- Grooved guide roller for a loader's carriage; it runs on the edge of a hardened rail.
- Rail: 24 mm thick, 90° vee, with a 10 mm flat crest that passes 22 mm from the roller's axis.
- Datum: axis and mid-plane of the rail. A plate lies 15 mm to one side of the mid-plane. The edge of the profile that carries the rail is 31 mm from the axis.
- Turns on two sealed ball bearings, 32 mm outside and 9 mm wide, on a fixed stud.
- Worst load 1.9 kN radial with 0.3 kN axial, at an emergency stop; about 680 rpm at full speed.
- Fine chips and coolant mist; the rail is oiled.
- 480 a year.

The roller must touch the vee's flanks only. Its groove has 45° flanks and a root at 21 mm radius, 1 mm clear of the crest. The flanks run out to 29 mm, so they cover the vee's full 7 mm depth and still miss the profile by 2 mm. A width of 28 mm leaves 1 mm to the plate.

The outer rings turn with the roller while the load stands still, so a loose fit would creep. The seats are ground to 31.98 mm for a press fit. A 4 mm rib between them sets the bearings apart, and an undercut beside it lets the grinding wheel run out. The thinnest wall, between undercut and groove, is 4.7 mm.

A hardened rail would wear a soft groove, so the roller is 100Cr6. It is turned with grinding stock, hardened through to 60 HRC, then ground in the seats and the vee.

CAD program (CadQuery, mm):

```python
"""Roller."""

import math
import cadquery as cq

LEAD_IN = 0.5
RAIL_T = 24
RAIL_VEE = 7
ROLLER_D, ROLLER_W, ROLLER_RUN_R, ROLLER_ROOT_R = 58, 28, 22, 21
ROLLER_BORE, ROLLER_RIB_D, ROLLER_RIB_W = 31.98, 28, 4  # the middle of 32 N6
UNDERCUT = (2.5, 0.3, 0.6)  # DIN 509 E: width, depth, radius


def roller_groove():
    """One flank of the groove from its root outward: radius, distance from the middle. It touches the rail's vee only."""
    crest = RAIL_T / 2 - RAIL_VEE + 0.02
    return [(r, crest + r - ROLLER_RUN_R) for r in (ROLLER_ROOT_R, ROLLER_D / 2)]


def make_roller():
    bore, side = ROLLER_BORE / 2, ROLLER_W / 2
    (width, depth, radius), shoulder = UNDERCUT, ROLLER_RIB_W / 2
    return (
        cq.Workplane("XZ")
        .polyline([
            (ROLLER_RIB_D / 2, 0),
            (ROLLER_ROOT_R, 0),
            *roller_groove(),
            (ROLLER_D / 2, side),
            (bore + LEAD_IN, side),
            (bore, side - LEAD_IN),
        ])
        # From the bearing seat round to the rib
        .lineTo(bore, shoulder + width)
        .lineTo(bore + depth, shoulder + width - depth / math.tan(math.radians(15)))
        .lineTo(bore + depth, shoulder + radius)
        .tangentArcPoint((bore + depth - radius, shoulder), relative=False)
        .lineTo(ROLLER_RIB_D / 2, shoulder)
        .close()
        .revolve(360, (0, 0), (0, 1))
        .mirror("XY", union=True)
    )


result = make_roller()
```
